- Houses an emergency stop button and a reset button on top of an outdoor robot's frame.
- Datum: centre of the box's footprint, on top of a 2 mm squeezed foam gasket on a flat tube 110 wide.
- Stop button: 22.3 mm hole, facing up at the centre; 36 deep from the panel's top face; panel nut 27 across flats.
- Reset button: 16.2 mm hole, facing forward; 22 deep.
- An eight-core cable comes up through the tube: in one box 30 to the right and 6 forward, in the other 30 to the left and 6 back, seen with the reset button facing you.
- Two separate steel end pieces, 53 wide, close the sides 48.5 from the centre and carry the fixing screws. They are joined on all round, watertight.
- A palm hits the stop button with 100 N.
- 40 needed a year.

With the end pieces supplied, what remains is a top and two long walls: one strip of sheet with two bends. I make it from 1.52 mm S235, laser cut and folded, so that the steel ends can be welded in.

The inside width of 53 mm follows from the ends, which makes the box 56 deep. It is 105 long. The height is 44 mm: the stop button takes 36, and the 8 left below it let the cable's cores turn to their terminals.

The reset hole sits 31 mm to the left and 23 up. There its 22 mm body passes beside the stop button's nut and ends 6 mm ahead of the middle, short of the cable that comes up on that side in one box.

For the palm's blow I take a strip of the top as wide as its 53 mm span, less the hole. The moment is 100 x 53 / 4 = 1,325 N mm on 11.8 mm³, or 112 N/mm², about half of yield.

The model, in CadQuery:

```python
"""Stop box. Top, front and back; the ends are welded in."""

import cadquery as cq

THIN = 1.52
BEND = 1.6  # inside radius
GLAND_HOLE, BUTTON_HOLE = 16.2, 22.3  # the reset button's M16 thread; IEC 60947-5-1 22 mm operator
STOP_BOX = (105, 56, 44)
RESET = (-31, 23)  # across and up the box's front

x, y, h = STOP_BOX

inside = (
    cq.Workplane("XY")
    .box(x, y - 2 * THIN, h - THIN, centered=(True, True, False))
    .edges("|X and >Z")
    .fillet(BEND)
)

box = (
    cq.Workplane("XY")
    .box(x, y, h, centered=(True, True, False))
    .edges("|X and >Z")
    .fillet(BEND + THIN)
    .cut(inside)
)

box = box.faces(">Z").workplane(origin=(0, 0, 0)).hole(BUTTON_HOLE, THIN)
box = box.faces("<Y").workplane(origin=(0, 0, 0)).pushPoints([RESET]).hole(GLAND_HOLE, THIN)

result = box
```
